On a three-jaw gripper (500 a year, air up to 8 bar) this block is the air cylinder and bolts to the robot arm. Measured from its split face, it takes a carrier flange 37.97 mm across and 3.5 mm thick with a 1.5 mm face seal, then a 28 mm sealed piston that stops 16 mm up; the guide block below has M3 threads at 23 mm radius (30, 150, 270 degrees) and 3.03 mm dowel holes at 26 mm (210, 330). The arm, within 22 mm of the split, brings a 20 mm spigot 1.2 mm high, M4 screws on 42 mm (90, 210, 330), 3 mm pins on 52 mm (210, 330) and M4 through-bolts on 48 mm (49, 169, 289), while two M5 air fittings enter at 90 degrees and M3 bracket screws, 10 mm apart, at 210 and 330. Two M3 x 3 set screws, glued in, plug the spare air ports in the mounting face at x = ±6, y = 19.5.

Bore, carrier seat and spigot recess must share one axis, so they are bored in a single piece of 6061 milled from round bar. It is hard anodised, and the bore is polished afterwards for the seal. The carrier seat, spigot recess and dowel holes are masked from the coat, which would take 0.025 mm of the flange's 0.03 mm play and close the other fits as much.

The block is 19 mm high, which leaves a 3 mm roof, or 1.5 mm under the spigot recess. Even with its edge free to tilt, the thin part sees 1.24 × 0.8 × 10²/1.5² = 44 MPa at 8 bar. The seat is 3.55 mm deep, 0.05 mm more than the flange, so the two blocks close on their own faces. A 20 degree lead-in lets the piston seal enter without being cut.

Six pockets, 17 mm deep from the split, save weight and leave 2 mm at the roof and the wide flats. The through-bolts pass down them. Opening air reaches the roof by a slanting 1.5 mm drilling. Closing air goes down a duct beside the bore and in through a notch below the seal's path.

The part in CadQuery (millimetres):

```python
"""Cylinder block. The mounting-side block; z = 0 is the split."""

import math
import cadquery as cq

PITCH = {2: 0.4, 3: 0.5, 4: 0.7, 5: 0.8}
TAP_DRILL = {2: 1.6, 3: 2.5, 4: 3.3, 5: 4.2}
CLEARANCE = {2: 2.4, 3: 3.4, 4: 4.5}
EDGE = 0.3  # chamfer on outer edges and lead-ins
MOUTH = 0.2  # chamfer on small holes
LEAD = 0.5  # chamfer where pieces meet out of sight
END_PLAY = 0.05  # over the carrier, so that the blocks close on their own faces
DOWEL_D = 3  # DIN 6325 m6, hardened
TIGHT_D = DOWEL_D - 0.01
REAM_STOCK, REAM_RUNOUT = 0.2, 0.6  # a reamed hole's pilot is so much narrower and deeper
JAW_ANGLES = (210, 330, 90)
FLAT_ANGLES = (270, 30, 150)
JAW_FACE_R = 29.5
FLAT_R = 28
CORNER_R = 2.5
FACE_Z = 16  # the working face, above the jaws' tips
GUIDE_H = 17
CYLINDER_H = 19
SPLIT_Z = FACE_Z + GUIDE_H
SEAM = 0.2
SWITCH_THREAD, SWITCH_PITCH, SWITCH_DROP = 3, 10, 12
SWITCH_DEPTH = 5
SWITCH_ANGLES = JAW_ANGLES[:2]
TIE_THREAD = 3
TIE_R = 23
TIE_BORE_D = 6
TIE_BORE_DEPTH = 5.5
DOWEL_R = 26
DOWEL_DEPTH = 4
DOWEL_ANGLES = JAW_ANGLES[:2]
CENTRING_D, CENTRING_DEPTH = 20, 1.5
MOUNT_THREAD, MOUNT_PCD, MOUNT_DEPTH = 4, 42, 8
BOLT_PCD = 48
BOLT_TURN = 19
POCKET_WALL, POCKET_FROM_SCREW, POCKET_FROM_JAW, POCKET_FROM_AXIS, POCKET_R = 2, 4.5, 9.5, 20.5, 3.3
CYLINDER_POCKET_DEPTH = 17
STROKE = 4
GLAND_W = 1.9
SEAL_STEP, SEAL_ANGLE = 0.5, 20
SEAL_LEAD = SEAL_STEP / math.tan(math.radians(SEAL_ANGLE))
CARRIER_BORE = 38
FLANGE_H = 3.5
GLAND_HUB_H = 7.4
BORE = 28  # fine bored, and polished to Ra 0.3 after its coat
PISTON_LAND = 0.8
BAND_W = 2.5
BAND_GROOVE_W = BAND_W + 0.2
BAND_GROOVE_Z = 2 * PISTON_LAND + GLAND_W
BOSS_H = 0.5
PISTON_H = BAND_GROOVE_Z + BAND_GROOVE_W + PISTON_LAND + BOSS_H
SKIRT_H = 2.9
PISTON_Z = SPLIT_Z + GLAND_HUB_H + STROKE - SKIRT_H
ROOF_Z = PISTON_Z + PISTON_H
PORT_THREAD, PORT_DEPTH, PORT_X, PORT_DROP = 5, 4.8, 6, 6.5
PASSAGE_D = 1.5
OPEN_SLOPE, OPEN_OFFSET, OPEN_L = 15, 1.2, 19  # opening air goes aslant from its port's mouth to the roof, above the guide band
DUCT_D, DUCT_R, NOTCH_W, NOTCH_DEPTH = 1.8, 16, 2, 0.6  # closing air goes down beside the bore and in under its lead-in
PLUG_THREAD = 3
PLUG_DEPTH = 3.8
PLUG_Y = 19.5


def polar(r, angle, across=0):
    """The point r out along a direction and so far to the left of it."""
    c, s = math.cos(math.radians(angle)), math.sin(math.radians(angle))
    return (r * c - across * s, r * s + across * c)


TIE_POINTS = [polar(TIE_R, a) for a in FLAT_ANGLES]
DOWEL_POINTS = [polar(DOWEL_R, a) for a in DOWEL_ANGLES]
MOUNT_POINTS = [polar(MOUNT_PCD / 2, a) for a in JAW_ANGLES]
BOLT_POINTS = [polar(BOLT_PCD / 2, a + BOLT_TURN) for a in FLAT_ANGLES]
SWITCH_POINTS = [((*polar(JAW_FACE_R, a, side * SWITCH_PITCH / 2), CYLINDER_H - SWITCH_DROP), (*polar(1, a), 0)) for a in SWITCH_ANGLES for side in (1, -1)]
PORT_Z, SHOULDER_DEPTH, BORE_DEPTH = CYLINDER_H - PORT_DROP, FLANGE_H + END_PLAY, ROOF_Z - SPLIT_Z
PORTS = [(-PORT_X, JAW_FACE_R, PORT_Z), (PORT_X, JAW_FACE_R, PORT_Z)]
PLUG_POINTS = [(x, PLUG_Y) for x, _, _ in PORTS]
DUCT_ANGLE = math.degrees(math.acos(PORT_X / DUCT_R))
DUCT_POINT, DUCT_DEPTH = polar(DUCT_R, DUCT_ANGLE), PORT_Z + DUCT_D / 2 - SHOULDER_DEPTH
PASSAGES = [((-PORT_X, JAW_FACE_R, PORT_Z - OPEN_OFFSET), (0, *polar(1, -OPEN_SLOPE)), OPEN_L),
            (PORTS[1], (0, 1, 0), JAW_FACE_R - DUCT_POINT[1])]


def pilot_depth(thread, depth):
    """How deep the tap drill goes for a blind thread."""
    return depth + 2 * PITCH[thread]


def reamer_pilot(d):
    """The drill that goes before a reamer."""
    return round(d - REAM_STOCK, 1)


def riser_depth(passage):
    """How deep a base port goes to cross its passage."""
    (_, y, z), (_, out_y, out_z), _ = passage
    return round(CYLINDER_H - z + (y - PLUG_Y) * out_z / out_y + PASSAGE_D, 1)


def hole(*steps, mouth=0, point=True):
    """Cutter for a hole that runs down from z = 0: (diameter, depth) steps, a chamfered mouth and a drill's point."""
    outline, top = [(0, 0), (steps[0][0] / 2 + mouth, 0)], mouth
    for d, depth in steps:
        outline += [(d / 2, -top), (d / 2, -depth)]
        top = depth
    outline.append((0, -top - point * steps[-1][0] / 2 / math.tan(math.radians(70))))
    return cq.Workplane("XZ").polyline(list(dict.fromkeys(outline))).close().revolve(360, (0, 0), (0, 1))


def tapped(thread, depth):
    """Cutter for a blind thread."""
    return hole((thread, depth), (TAP_DRILL[thread], pilot_depth(thread, depth)), mouth=MOUTH)


def reamed(d, depth):
    """Cutter for a blind dowel hole."""
    return hole((d, depth), (reamer_pilot(d), depth + REAM_RUNOUT), mouth=MOUTH)


def sink(piece, cutter, places, out=(0, 0, 1)):
    """Takes a cutter out of the piece at each place on a face that looks along out."""
    for place in places:
        piece = piece.cut(cutter.val().moved(cq.Plane(origin=place, normal=out).location))
    return piece


def at_height(points, z):
    return [(x, y, z) for x, y in points]


def triangle(flat_r, angle):
    """A three-sided prism with its flats so far from the axis and a corner at the angle."""
    return cq.Workplane("XY").polygon(3, 4 * flat_r).extrude(CYLINDER_H).rotate((0, 0, 0), (0, 0, 1), angle)


def pocket(angle, side):
    """A rounded triangle between a wide flat, its screw, the next jaw and the carrier's seat."""
    outer, from_jaw, inner = FLAT_R - POCKET_WALL - POCKET_R, POCKET_FROM_JAW + POCKET_R, POCKET_FROM_AXIS + POCKET_R
    centres = [(outer, POCKET_FROM_SCREW + POCKET_R), (outer, outer * math.sqrt(3) - 2 * from_jaw), polar(inner, 60 - math.degrees(math.asin(from_jaw / inner)))]
    return (
        cq.Workplane("XY")
        .polyline([polar(r, angle, side * across) for r, across in centres[::side]])
        .close()
        .offset2D(POCKET_R)
        .extrude(CYLINDER_POCKET_DEPTH)
    )


block = (
    triangle(FLAT_R, JAW_ANGLES[0])
    .intersect(triangle(JAW_FACE_R, FLAT_ANGLES[0]))
    .edges("|Z").fillet(CORNER_R)
    .faces(">Z").edges().chamfer(EDGE)
    .faces("<Z").edges().chamfer(SEAM)
)

# The carrier's seat, and the cylinder with the piston seal's lead-in
down, seat, bore = (0, 0, -1), CARRIER_BORE / 2, BORE / 2
block = block.cut(
    cq.Workplane("XZ")
    .polyline([(0, 0), (seat + LEAD, 0), (seat, LEAD), (seat, SHOULDER_DEPTH), (bore + SEAL_STEP, SHOULDER_DEPTH),
               (bore, SHOULDER_DEPTH + SEAL_LEAD), (bore, BORE_DEPTH), (0, BORE_DEPTH)])
    .close()
    .revolve(360, (0, 0), (0, 1))
)
for a in FLAT_ANGLES:
    for side in (1, -1):
        block = block.cut(pocket(a, side))
block = sink(block, reamed(TIGHT_D, DOWEL_DEPTH), at_height(DOWEL_POINTS, 0), down)

# Mounting face
block = sink(block, hole((TIE_BORE_D, TIE_BORE_DEPTH), (CLEARANCE[TIE_THREAD], CYLINDER_H), mouth=MOUTH), at_height(TIE_POINTS, CYLINDER_H))
block = sink(block, hole((CENTRING_D, CENTRING_DEPTH), mouth=EDGE, point=False), [(0, 0, CYLINDER_H)])
block = sink(block, hole((CLEARANCE[MOUNT_THREAD], CYLINDER_H - CYLINDER_POCKET_DEPTH), mouth=MOUTH), at_height(BOLT_POINTS, CYLINDER_H))
block = sink(block, tapped(MOUNT_THREAD, MOUNT_DEPTH), at_height(MOUNT_POINTS, CYLINDER_H))
block = sink(block, reamed(DOWEL_D, DOWEL_DEPTH), at_height(DOWEL_POINTS, CYLINDER_H))

# Threads for the switch brackets
for place, out in SWITCH_POINTS:
    block = sink(block, tapped(SWITCH_THREAD, SWITCH_DEPTH), [place], out)

# Side ports with their passages to both ends of the bore, and the base ports
block = sink(block, tapped(PORT_THREAD, PORT_DEPTH), PORTS, (0, 1, 0))
for passage, plug in zip(PASSAGES, at_height(PLUG_POINTS, CYLINDER_H)):
    mouth, out, length = passage
    block = sink(block, hole((PASSAGE_D, length)), [mouth], out)
    block = sink(block, hole((PLUG_THREAD, PLUG_DEPTH), (TAP_DRILL[PLUG_THREAD], riser_depth(passage)), mouth=MOUTH), [plug])
block = sink(block, hole((DUCT_D, DUCT_DEPTH)), [(*DUCT_POINT, SHOULDER_DEPTH)], down)
notch = (
    cq.Workplane("XY", origin=(BORE / 2, 0, SHOULDER_DEPTH))
    .slot2D(2 * DUCT_R - BORE + NOTCH_W, NOTCH_W)
    .extrude(NOTCH_DEPTH)
    .rotate((0, 0, 0), (0, 0, 1), DUCT_ANGLE)
)
block = block.cut(notch)

result = block
```
